The navigation light at the end of a drone's arm needs a clear front that spreads the light of a few red and green LEDs. Heights are from the socket's ledge, on the light's axis.

- Socket: 32.8 mm bore up to its mouth at 4.1 mm; a groove 33.9 mm across from 0.4 to 2.4 mm. The ledge's inner edge is 30.8 mm across.
- A foam ring inside the ledge's edge pushes the part outward and must stay squeezed.
- A rubber cover closes round it with a 32 mm opening, and ends at 15.8 mm.
- The light board, 27.4 mm across, lies from 0.1 to 1.1 mm; its screw heads reach 2.5 mm, within 24 mm across.
- It goes in by hand without screws, and comes out with a flat blade at a slot in the socket.
- Stones, sunlight, hosing, -30 to 50 °C.
- 3,000 a year.

Polycarbonate is clear and takes a stone's knock, and moulding gives skirt, snaps and optics in one shot. It must be a UV-stabilised grade, as sunlight yellows the plain one and makes it brittle. The body is a cup 32 mm across with a 1.8 mm face and a skirt of 1.6 to 1.7 mm, filling the rubber opening. At 16.4 mm long, its face stands 0.6 mm proud of the cover.

Two opposite barbs, 7 mm wide, reach 33.4 mm across. In the 32.8 mm bore each has to give 0.3 mm, and the skirt does that by going slightly oval in its 0.4 mm of room. The lead-in is 30 degrees, for a push by hand. The holding side is a 45 degree ramp: the groove's edge bears on it and keeps the skirt down on the foam, yet a blade can still pry the lens out.

Small domes on the face, 3 mm across and 0.35 mm high, spread the LEDs' light.

The part in FreeCAD (millimetres):

```python
"""Lens. Its z = 0 is the socket's ledge; FRONT_X, GROOVE_X, LENS_X and LENS_FACE count from a point 33.9 mm behind it."""

import math
import FreeCAD as App
import Part
from FreeCAD import Vector

FRONT_X = 32.5
SOCKET_D = 32.8
GROOVE_X = 34.3
GROOVE_W = 2
LENS_D, LENS_FACE, LENS_WALL, PILLOW_PITCH, PILLOW_D, PILLOW_H = 32, 50.3, 1.8, 3.3, 3, 0.35
SEAL_SET = 1.4
BARB, BARB_W, BARB_CREST, BARB_LEAD = 0.7, 7, 0.3, 30
LENS_X = FRONT_X + SEAL_SET


def turned(profile, angle=360):
    """A solid of revolution about z from (radius, z) corners."""
    points = [Vector(x, 0, z) for x, z in profile]
    face = Part.Face(Part.makePolygon(points + points[:1]))
    return face.revolve(Vector(0, 0, 0), Vector(0, 0, 1), angle)


CREST_Z = GROOVE_X + GROOVE_W - LENS_X - (LENS_D / 2 + BARB - SOCKET_D / 2)  # the groove's edge bears on a 45 degree ramp above it

r, length = LENS_D / 2, LENS_FACE - LENS_X
part = turned([(r - LENS_WALL + 0.2, 0), (r - 0.03, 0), (r, CREST_Z), (r - 0.15, length - 0.4), (r - 0.55, length), (0, length),
               (0, length - LENS_WALL), (r - LENS_WALL - 0.8, length - LENS_WALL), (r - LENS_WALL - 0.05, length - LENS_WALL - 0.8)])

# Two barbs snap into the socket's groove; its bore leaves the skirt room to go oval
span, root, crest = math.degrees(BARB_W / r), BARB + 0.1, CREST_Z - BARB_CREST
barb = turned([(r - 0.1, crest - root / math.tan(math.radians(BARB_LEAD))), (r + BARB, crest), (r + BARB, CREST_Z), (r - 0.1, CREST_Z + root)], span)
barbs = [barb.rotated(Vector(0, 0, 0), Vector(0, 0, 1), angle - span / 2) for angle in (0, 180)]

# Small pillow lenses spread the light
grid = [(i * PILLOW_PITCH, j * PILLOW_PITCH) for i in range(-4, 5) for j in range(-4, 5) if math.hypot(i, j) * PILLOW_PITCH + PILLOW_D / 2 < r - 0.6]
ball = (PILLOW_D ** 2 / 4 + PILLOW_H ** 2) / (2 * PILLOW_H)
rim = math.degrees(math.asin((ball - PILLOW_H) / ball))  # latitude of the pillow's edge on its ball
pillow = Part.makeSphere(ball, Vector(0, 0, PILLOW_H - ball), Vector(0, 0, 1), rim, 90, 360)
pillows = [pillow.translated(Vector(x, y, length)) for x, y in grid]

result = part.multiFuse(barbs + pillows).removeSplitter()
Part.show(result)
```
